The feed pump sucks and pushes through one line, so a block with two check valves has to sort the flow. Resist enters at one end and leaves at the other; the pump's line joins between them by an R 1/8 fitting.

Both end pieces screw in with M15 x 1 noses, 10.5 mm long, each with a 10 x 1.5 mm O-ring at its tip. The balls are 6.35 mm across. The inlet piece contains its ball and seat; the shut ball is flush with the nose's end. The block must stop it after 1.5 mm and hold its spring, 5 mm across, which reaches 4.7 mm past that end. The outlet piece contains ball and spring in a 7.6 mm chamber, and needs a seat in the block.

The block hangs on its tubes. It sees 8 bar, PGMEA and ethyl lactate. We make 300 a year.

Resist wets its passages, so the block is PTFE, sawn from bar and then faced, drilled and tapped from three sides. At 300 a year a mould wouldn't pay.

A 4 mm passage joins the ends. At the inlet, a 5.4 mm cup holds the spring, and its mouth stops the ball. Four 2 mm flutes let resist past the stopped ball. At the outlet, a drill's cone runs down to the passage, whose edge is the second ball's seat.

The sockets seal at their floors, so their threads stay dry. Pressure on 14 mm gives 123 N, or 0.5 MPa on the thread, which suits soft PTFE. The 25 mm width leaves 5 mm beside the threads.

The branch face stands 17 mm from the axis, the opposite face 12 mm. At 12 mm, the 13 mm deep tapping hole would break into the spring's cup. The branch's taped pipe thread is wetted and can hold some resist.

The part in CadQuery (millimetres):

```python
"""Check block."""

import cadquery as cq
from math import radians, sqrt, tan

NOSE_D, NOSE_PITCH, NOSE_TAP, NOSE_DEPTH = 15, 1, 9, 10.5
PASSAGE = 4
PIPE = 9.73
PIPE_PITCH = 0.907
PIPE_TAP = 8.5
BLOCK_L, BLOCK_W, BLOCK_UP, BLOCK_DOWN = 36, 25, 12, 17
BALL, CHAMBER, CHECK_SPRING, CHECK_WIRE, CHECK_FITTED, CHECK_LIFT, CUP, FLUTE = 6.35, 7.6, 5, 0.35, 5.5, 1.5, 5.4, 2
BALL_Z = sqrt(BALL**2 - PASSAGE**2) / 2  # heights from the seat's edge
SPRING_Z = BALL_Z + sqrt(BALL**2 - (CHECK_SPRING - 2 * CHECK_WIRE) ** 2) / 2
CUP_Z = BALL_Z + CHECK_LIFT + sqrt(BALL**2 - CUP**2) / 2
CUP_H = SPRING_Z + CHECK_FITTED - CUP_Z
SEAT_CONE = (CHAMBER - PASSAGE) / 2 / tan(radians(59))

END = BLOCK_L / 2
FLOOR = END - NOSE_DEPTH  # height of both sockets' floors from the middle
NOSE_CORE = NOSE_D - NOSE_PITCH

# The bore from end to end, as (radius, z)
bore = (
    cq.Workplane("XZ")
    .polyline([
        (0, -END),
        (NOSE_D / 2, -END),
        (NOSE_D / 2, -END + NOSE_TAP),
        (NOSE_CORE / 2, -END + NOSE_TAP),
        (NOSE_CORE / 2, -FLOOR),
        # The spring cup: its mouth stops the ball; the resist then passes by the flutes.
        (CUP / 2, -FLOOR),
        (CUP / 2, -FLOOR + CUP_H),
        (PASSAGE / 2, -FLOOR + CUP_H),
        # The ball's chamber, whose coned floor meets the passage.
        (PASSAGE / 2, FLOOR - SEAT_CONE),
        (CHAMBER / 2, FLOOR),
        (NOSE_CORE / 2, FLOOR),
        (NOSE_CORE / 2, END - NOSE_TAP),
        (NOSE_D / 2, END - NOSE_TAP),
        (NOSE_D / 2, END),
        (0, END),
    ])
    .close()
    .revolve(360, (0, 0), (0, 1))
)

flutes = (
    cq.Workplane("XY", origin=(0, 0, -FLOOR))
    .polarArray(CUP / 2, 45, 360, 4)
    .circle(FLUTE / 2)
    .extrude(CUP_H)
)

# The tapped branch with its drill point and passage, as (x, radius)
PIPE_DRILL = PIPE - PIPE_PITCH
DRILL_X = BLOCK_DOWN - PIPE_TAP - 2 * PIPE_PITCH
branch = (
    cq.Workplane("XY")
    .polyline([
        (0, 0),
        (BLOCK_DOWN, 0),
        (BLOCK_DOWN, PIPE / 2),
        (BLOCK_DOWN - PIPE_TAP, PIPE / 2),
        (BLOCK_DOWN - PIPE_TAP, PIPE_DRILL / 2),
        (DRILL_X, PIPE_DRILL / 2),
        (DRILL_X - (PIPE_DRILL - PASSAGE) / 2 / tan(radians(59)), PASSAGE / 2),
        (0, PASSAGE / 2),
    ])
    .close()
    .revolve(360, (0, 0), (1, 0))
)

result = (
    cq.Workplane("XY")
    .box(BLOCK_UP + BLOCK_DOWN, BLOCK_W, BLOCK_L, centered=(False, True, True))
    .translate((-BLOCK_UP, 0, 0))
    .cut(bore)
    .cut(flutes)
    .cut(branch)
)
```
